We need the piece that holds the inner end of a quadcopter's arm and keeps the two centre plates apart. The datum is the tube's axis at the middle of the clamped length: u along the arm, v across, w toward the belly.

- The carbon tube is 13 mm outside and clamped from u = -7 to 7.
- The plates' inner faces lie at w = ±8.5. M3 screws at v = ±16 come in from both sides, up to 6.5 mm deep.
- A separate cap, 25 mm wide, presses the tube down from the belly side. Its two M2.5 screws at v = ±9 reach w = -6.4 and pull 500 N each.
- A 2.5 mm dowel on the w axis stops the tube turning and enters the top plate by 1 mm.

A hard landing twists the tube with 1.4 N m. The arm must stay held with the belly plate off. Quantity: 4,000 a year.

One block does both jobs: a saddle for the tube between two posts that space the plates. I mill it from 6061-T6, 14 x 41 x 17 mm, because it needs threads from both faces and a true tube seat.

The saddle is open toward the belly, so the arm drops in and a cutter reaches the seat. Its top lies 0.25 mm below the tube's axis, which leaves the cap room to squeeze. Friction then holds 0.15 x 1,000 x 2 x 6.5 = 1,950 N mm, against the 1,400 of a hard landing, and the dowel backs it up. The dowel is pressed into a 2.48 mm hole through the 2 mm floor under the tube.

The posts stand 25.4 mm apart, 0.2 mm clear of the cap on each side, with a 0.5 mm lead-in. Each is 7.8 mm wide and tapped M3, 7.5 mm deep from either end, so the plate screws never bottom. The cap's screws get 6.15 mm of thread.

The part in CadQuery (millimetres):

```python
"""Root clamp. A saddle for the tube, between two tapped posts that space the centre plates; the origin lies on the tube's axis."""

import cadquery as cq

PLATE_EAR = 20.5
PLATE_SCREW_V = 16
TUBE_D = 13
ROOT_H = 8.5
SPLIT = 0.5  # gap between saddle and cap; it stays open, so that the screws' whole pull reaches the tube
ROOT_LENGTH, ROOT_WIDTH = 14, 2 * PLATE_EAR
ROOT_CAP_WIDTH, ROOT_CAP_PLAY, ROOT_LEAD_IN = 25, 0.2, 0.5  # the cap lies between the root clamp's posts, clear of them and of the belly plate
ROOT_SCREW_V = 9
POST_THREAD = 7.5
DOWEL_SEAT = 2.48

side = ROOT_CAP_WIDTH / 2 + ROOT_CAP_PLAY
cap_room = (
    cq.Workplane("YZ")
    .polyline([
        (-side, -SPLIT / 2),
        (side, -SPLIT / 2),
        (side, ROOT_H - ROOT_LEAD_IN),
        (side + ROOT_LEAD_IN, ROOT_H),
        (-side - ROOT_LEAD_IN, ROOT_H),
        (-side, ROOT_H - ROOT_LEAD_IN),
    ])
    .close()
    .extrude(ROOT_LENGTH, both=True)
)
tube = cq.Workplane("YZ").circle(TUBE_D / 2).extrude(ROOT_LENGTH, both=True)

clamp = (
    cq.Workplane("XY")
    .box(ROOT_LENGTH, ROOT_WIDTH, 2 * ROOT_H)
    .edges("|Z")
    .fillet(0.5)
    .cut(cap_room)
    .cut(tube)
)
for face in (">Z", "<Z"):
    clamp = (
        clamp.faces(face)
        .workplane(origin=(0, 0, 0))
        .rarray(1, 2 * PLATE_SCREW_V, 1, 2)
        .hole(3, POST_THREAD)  # M3
    )
clamp = (
    clamp.faces("<Z")
    .workplane(origin=(0, 0, 0))
    .rarray(1, 2 * PLATE_SCREW_V, 1, 2)
    .hole(2.5)
    .faces("<Z")
    .workplane(origin=(0, 0, 0))
    .rarray(1, 2 * ROOT_SCREW_V, 1, 2)
    .hole(2.5)  # M2.5
    .faces("<Z")
    .workplane(origin=(0, 0, 0))
    .hole(DOWEL_SEAT)
)

result = clamp
```
